The drive wheel of a small floor robot sits on the overhung end of a steel axle. Two of these bearings carry each axle in a closed, glass-filled nylon gearcase.

- Axle: 5.00 mm, ground, 75 rpm, both directions.
- Load on the bearing nearer the wheel: 18 N running, 46 N when the whole robot rests on one wheel.
- Along the axle, 4.2 mm is free between the floor of the bearing's seat and a hexagonal collar, 6 mm across flats. The collar rubs on the bearing's end and needs some play.
- The seat is moulded to suit the bearing, up to 10 mm across.
- No one will oil it in three years of daily 1.5-hour runs. Fine dust is about.
- 400,000 a year.

Slow turning, a light load and no service point to an oil-filled plain bearing. Sintered bronze holds its own oil, and at this volume pressing the powder gives the finished ring, with the bore sized afterwards.

The ring is 4 mm long, which leaves 0.2 mm of play to the collar. Running pressure is 18 / (5 × 4) = 0.9 MPa. At π × 5 mm × 75 / 60 = 20 mm/s that gives 0.018 MPa m/s, far below what such bronze bears. With the robot on one wheel it is 2.3 MPa.

The bore is 5.04 mm, so the axle has 0.04 mm of clearance, less what the press fit takes. The outside is 8 mm. That makes a wall of about 1.5 mm, thick enough to press and handle, and an end face wider than the collar's 6.9 mm corners. A plain cylinder without a flange fits either way round, so all four places take the same piece.

The part in CadQuery (millimetres):

```python
"""Bush."""

import cadquery as cq

AXLE_D = 5.0
BUSH_D = 8.0
BUSH_LONG = 4.0

r, inner = BUSH_D / 2, AXLE_D / 2 + 0.02
bush = cq.Workplane("XY").circle(r).circle(inner).extrude(BUSH_LONG)

result = bush
```
